A belt runs in an open pocket on the outside of a robot's wrist and needs closing off. Positions are from the wrist's tilt axis, x toward the tool.

- The housing face is flat. Its outline wraps a circle of 45 mm radius at the datum and two of 9 mm radius at x 75, y ±19 mm. The cover may not stand out beyond it.
- To be covered: a pocket 92 × 29 mm centred at x 31.5, a round recess of 31 mm diameter at x 34, y 13, and sunk screw heads of 8 mm at x 62, y ±21 and x 76, y ±18.
- M3 threads, 7 mm deep, at x −26, y ±26 and x 50, y ±28.
- Pulleys turn 0.6 mm below the face.
- A hand may lean on it with 50 N.
- It moves with the wrist, so it should be light. IP54. 800 a year.

The pulleys leave only 0.6 mm, so the inside has to be plain: no rim, no pressed ribs. That makes it a flat sheet, laser-cut from 5052 aluminium, tumbled and painted.

At 1.9 mm thick it is stiff enough. Where pocket and recess meet, the opening is 43 mm wide. A 50 N push in its middle bends the cover by about 0.017 × 50 × 43² / 45,000 = 0.03 mm, so it cannot reach the pulleys.

The outline follows the housing 0.5 mm inside its edge. A small error in the holes then never leaves a sharp lip standing out, and the sheet still hides the four screw heads near the tool end.

The four 3.4 mm holes give the M3 screws 0.2 mm of play all round. Flat metal on flat metal keeps out dust and splashes only as well as the two faces fit, so IP54 has to be tested.

The model, in build123d:

```python
"""Belt cover."""

import math
from collections import namedtuple
from build123d import *

CUT = Mode.SUBTRACT
STOCK = 3
LEAD_IN = 0.5
PITCH = {3: 0.5, 4: 0.7, 5: 0.8, 6: 1, 8: 1.25, 10: 1.5, 16: 2}
CLEAR = {3: 3.4, 4: 4.5, 5: 5.5, 6: 6.6, 8: 9, 10: 11, 16: 17.5}
Holes = namedtuple("Holes", "on points d depth kind through sink point", defaults=("drill", False, None, 0.18))  # point: the drill's cone, in diameters
Seat = namedtuple("Seat", "on steps cored", defaults=(0,))  # steps: (diameter, depth, is a fit)
Facing = namedtuple("Facing", "on d inner boss high", defaults=(0, False, 2 * STOCK + 0.5))  # boss: the inner circle stays as a spigot
Pocket = namedtuple("Pocket", "on length width r depth")
Slots = namedtuple("Slots", "on points d travel depth")  # the cutter travels along x
BackFaces = namedtuple("BackFaces", "on r sweep")  # a disc cutter comes in to r behind a flange, and swings so far each way between its four ribs
DISC_D = 32
DISC_W = 6
Sheet = namedtuple("Sheet", "t outline holes bends windows radius", defaults=((), (), (), None))  # x runs along the middle of the folded sheet


def polar(r, angle):
    return r * math.cos(math.radians(angle)), r * math.sin(math.radians(angle))


def oblong(x0, x1, y0, y1, r):
    return [(x0, y0, r), (x1, y0, r), (x1, y1, r), (x0, y1, r)]


def rounded(points):
    """A face through (x, y, corner radius) points."""
    with BuildSketch(mode=Mode.PRIVATE) as sketch:
        area = sum(a[0] * b[1] - b[0] * a[1] for a, b in zip(points, [*points[1:], points[0]]))
        Polygon(*[p[:2] for p in points][::1 if area > 0 else -1], align=None)
        for x, y, r in (p for p in points if len(p) > 2 and p[2]):
            fillet(sketch.vertices().sort_by_distance((x, y, 0))[0], r)
    return sketch.face()


def hull(*circles):
    """The face that a band encloses round (x, y, radius) circles, listed anticlockwise; one of negative radius presses on its back."""
    pairs = list(zip(circles, [*circles[1:], circles[0]]))
    ways = [math.degrees(math.atan2(b[1] - a[1], b[0] - a[0]) - math.acos((a[2] - b[2]) / math.dist(a[:2], b[:2]))) for a, b in pairs]
    rim = lambda c, angle: Vector(c[:2]) + Vector(polar(c[2], angle))
    edges = []
    for k, (a, b) in enumerate(pairs):
        middle = ways[k - 1] + (ways[k] - ways[k - 1]) % math.copysign(360, a[2]) / 2
        edges += [Edge.make_three_point_arc(rim(a, ways[k - 1]), rim(a, middle), rim(a, ways[k])), Edge.make_line(rim(a, ways[k]), rim(b, ways[k]))]
    return Face(Wire(edges))


def spin(outline, on=Plane.XY, mode=Mode.ADD):
    """Revolves a closed (diameter, z[, corner radius]) outline about the plane's z."""
    section = on.location * Plane.XZ.location * rounded([(p[0] / 2, *p[1:]) for p in outline])
    return revolve(section, Axis(on.origin, on.z_dir), mode=mode)


def slab(face, z0, z1, on=Plane.XY, mode=Mode.ADD):
    return extrude(on.offset(z0).location * face, z1 - z0, dir=on.z_dir, mode=mode)


def lead_ins(seat):
    """The steps of a seat as (diameter, top, depth, is a fit, chamfer)."""
    tops, above = [0, *(s[1] for s in seat.steps)], [math.inf, *(s[0] for s in seat.steps)]
    return [(d, top, depth, fit, LEAD_IN if fit and top <= 45 and wider - d >= 5 else 0) for (d, depth, fit), top, wider in zip(seat.steps, tops, above)]


def drilled_depth(holes):
    return holes.depth + (0 if holes.through or holes.kind == "drill" else 3 * PITCH[holes.d] if holes.kind == "tap" else 1)


def drilled_d(holes):
    return round(holes.d - (PITCH[holes.d] if holes.kind == "tap" else 0.2 * (holes.kind == "ream")), 2)


def disc_paths(faces):
    return [Edge.make_three_point_arc(*(polar(faces.r + DISC_D / 2, middle + way * faces.sweep) for way in (-1, 0, 1))) for middle in range(45, 360, 90)]


def machine(*features):
    """Cuts faces, seats, pockets, slots and holes from the part that is being built."""
    for f in features:
        if isinstance(f, Facing):
            inner = f.inner if f.boss else 0
            spin([(inner, 0), (f.d, 0), (f.d, f.high), (inner, f.high)], f.on, CUT)
        elif isinstance(f, Pocket):
            slab(rounded(oblong(-f.length / 2, f.length / 2, -f.width / 2, f.width / 2, f.r)), -f.depth, 0, f.on, CUT)
        elif isinstance(f, Slots):
            for x, y in f.points:
                slab(hull((x - f.travel / 2, y, f.d / 2), (x + f.travel / 2, y, f.d / 2)), -f.depth, 2, f.on, CUT)
        elif isinstance(f, BackFaces):
            for arc in disc_paths(f):
                slab(Face(arc.offset_2d(DISC_D / 2)), 0, DISC_W, f.on, CUT)
        elif isinstance(f, Seat):
            wall = [p for d, top, depth, _, c in lead_ins(f) for p in ([(d + 2 * c, -top), (d, -top - c)] if c else [(d, -top)]) + [(d, -depth)]]
            spin([(0, 0), *wall, (0, wall[-1][1])], f.on, CUT)
        else:
            core, deep = drilled_d(f), drilled_depth(f)
            wall = [(f.sink[0], 1), (f.sink[0], -f.sink[1]), (f.d, -f.sink[1])] if f.sink else [(f.d, 1)]
            wall += [(f.d, -f.depth)] + [(core, -f.depth), (core, -deep)] * (deep > f.depth)
            drill = spin([(0, 1), *wall, (0, -deep - (0 if f.through else f.point * core))], mode=Mode.PRIVATE)
            add([f.on.location * Pos(*p) * drill for p in f.points], mode=CUT)


def bend_radius(sheet):
    return sheet.radius or sheet.t


def bend_k(sheet):
    return 0.43 if bend_radius(sheet) > sheet.t else 0.38


def allowance(sheet):
    """The flat length of a square bend."""
    return math.pi / 2 * (bend_radius(sheet) + bend_k(sheet) * sheet.t)


def unfolded(sheet, x):
    return x - (2 * bend_radius(sheet) + sheet.t - allowance(sheet)) * sum(1 if x > at else 0.5 if x == at else 0 for at, _ in sheet.bends)


def blank(sheet):
    """The flat of a sheet piece, with its holes and windows."""
    flat = lambda points: points if isinstance(points, Face) else rounded([(unfolded(sheet, p[0]), *p[1:]) for p in points])
    holes = [Wire.make_circle(d / 2, Plane((unfolded(sheet, x), y, 0))) for x, y, d in sheet.holes]
    return Face(flat(sheet.outline).outer_wire(), holes + [flat(w).outer_wire() for w in sheet.windows])


def fold(sheet):
    """Adds a sheet piece: its first leg lies on z = 0, and its square bends run along y."""
    flat, place, start, pieces = slab(blank(sheet), 0, sheet.t, mode=Mode.PRIVATE).solid(), Location(), -1000, []
    for at, angle in [*sheet.bends, (2000, 0)]:
        end = unfolded(sheet, at) - allowance(sheet) / 2
        leg = (flat & Solid.make_box(end - start, 2000, 200, Plane((start, -1000, -100)))).solid()
        pieces.append(place * leg)
        if angle:
            centre = Vector(end, 0, sheet.t + bend_radius(sheet) if angle > 0 else -bend_radius(sheet))
            pieces.append(place * Solid.revolve(leg.faces().sort_by(Axis.X)[-1], abs(angle), Axis(centre, (0, -angle, 0))))
            place *= Pos(centre) * Rot(0, -angle, 0) * Pos(-centre) * Pos(-allowance(sheet), 0, 0)
            start = end + allowance(sheet)
    add(pieces[0].fuse(*pieces[1:]) if sheet.bends else pieces[0])


CHEEK_R = 45
CHEEK_END = 84
FORK_FAR = -35


def cheek_outline(inset=0):
    return hull((0, 0, CHEEK_R - inset), (CHEEK_END - 9, -19, 9 - inset), (CHEEK_END - 9, 19, 9 - inset))


BELT_CHEEK_Z = (-FORK_FAR, 56.5)
cheek_face = Plane.XY.offset(BELT_CHEEK_Z[1])
BELT_COVER_HOLES = Holes(cheek_face, [(-26, 26), (-26, -26), (50, 28), (50, -28)], 3, 7, "tap")
BELT_COVER = Sheet(1.9, cheek_outline(0.5), [(*p, CLEAR[3]) for p in BELT_COVER_HOLES.points])


def sheet_piece(sheet, *holes):
    with BuildPart() as part:
        fold(sheet)
        machine(*holes)
    return part.part


result = sheet_piece(BELT_COVER)
```
